- Seals the front of a cast aluminium housing against a flat metal socket face, to keep dust and damp out of the spring space behind.
- It lies in a ring-shaped recess, 10.5 mm deep from the housing's face, with an outer wall 123 across at that face. All walls in the recess draft by 2°, so it narrows toward its floor. They meet the floor in 1 mm radii, as do the rib and the bosses.
- Inside, a rib 94 across rises 5 mm from the recess floor; the gasket must hold itself on it while the housing is handled.
- Three round bosses of 14 mm, on a 130 mm circle, stand into the recess from its outer wall.
- Three M8 screws close the joint until metal meets metal. The ears that carry them are light, so the closing force must stay low.
- −25 °C to warm switchgear, indoors, for decades.
- 10,000 a year.

Metal stops the joint, so the squeeze is set by shape. A flat ring thick enough to seal would have to compress over its whole face and load the ears. I make the body 10.5 mm thick, level with the recess, and put one bead on each face, 0.9 high at 105 across. The squeeze is 1.8/12.3 = 15%, on a line only about 4 mm wide.

Rubber needs somewhere to go: the 2.5 mm chamfers on the outer edges have a section of 6.2 mm², and the beads displace 5.3 mm². At the notches, which cut the chamfers away, it can bulge inward above the rib. The bore of 93 stretches 1% over the rib, which keeps the gasket in place. That stretch also carries the outer side out by about 0.4 mm, so at 122 across as moulded it nearly fills the recess at the face and touches the wall lower down. Three notches of 15.5 clear the bosses by 0.75 at the face and about 0.4 at the floor as moulded; once stretched, by about 0.3 at the face, and at the floor they just touch, which soft rubber allows. They stay outside the bead.

With sharp edges, the bore and the notches bite up to 0.4 mm into the 1 mm radii at the floor. These edges therefore have 1 mm chamfers, on both faces so that the gasket fits either way up. Until the joint closes, the lower bead holds the body 0.9 off the floor, so above its chamfer the bore grips 3.1 of the rib's 5 mm. The chamfers stop at least 1.6 mm from the beads.

EPDM at 45 Shore A suits the age and the damp, and is soft enough for the ears. It is compression moulded with the flash on its sides, away from the beads.

CAD program (FreeCAD, mm):

```python
"""Gasket. Stretched round the rib. The recess floor flattens one bead and the socket's face the other, until metal meets it."""

import math

import FreeCAD as App
import Part
from FreeCAD import Vector

BOLT_CIRCLE = 130
BOLTS = 3
BOSS_D = 14  # wall round each screw, inside the recess
RECESS_DEPTH = 10.5
GASKET_OD, GASKET_ID, GASKET_CHAMFER = 122, 93, 2.5
BEAD_D, BEAD_R, BEAD_H = 105, 3, 0.9  # a bead on each face; together they give 15% of squeeze
NOTCH_D = BOSS_D + 1.5  # clears the bosses
FOOT_CHAMFER = 1  # on bore and notches; clears the radii at the feet of the rib and bosses


def chamfer_hole(part, r, x=0, y=0):
    """Chamfer a hole's edges on both faces. The cones run on past the chamfer at each end, for a clean cut."""
    c = FOOT_CHAMFER
    part = part.cut(Part.makeCone(r - c, r + 2 * c, 3 * c, Vector(x, y, -2 * c)))
    return part.cut(Part.makeCone(r + 2 * c, r - c, 3 * c, Vector(x, y, -RECESS_DEPTH - c)))


gasket = Part.makeCylinder(GASKET_OD / 2, RECESS_DEPTH, Vector(0, 0, -RECESS_DEPTH))
rims = [e for e in gasket.Edges if isinstance(e.Curve, Part.Circle)]
gasket = gasket.makeChamfer(GASKET_CHAMFER, rims)

beads = [
    Part.makeTorus(BEAD_D / 2, BEAD_R, Vector(0, 0, z))
    for z in (BEAD_H - BEAD_R, BEAD_R - BEAD_H - RECESS_DEPTH)
]
gasket = gasket.multiFuse(beads).removeSplitter()

bottom = -RECESS_DEPTH - BEAD_H - 1
height = RECESS_DEPTH + 2 * BEAD_H + 2
gasket = gasket.cut(Part.makeCylinder(GASKET_ID / 2, height, Vector(0, 0, bottom)))
gasket = chamfer_hole(gasket, GASKET_ID / 2)
for i in range(BOLTS):
    angle = 2 * math.pi * i / BOLTS
    x = BOLT_CIRCLE / 2 * math.cos(angle)
    y = BOLT_CIRCLE / 2 * math.sin(angle)
    gasket = gasket.cut(Part.makeCylinder(NOTCH_D / 2, height, Vector(x, y, bottom)))
    gasket = chamfer_hole(gasket, NOTCH_D / 2, x, y)

result = gasket.removeSplitter()
Part.show(result)
```
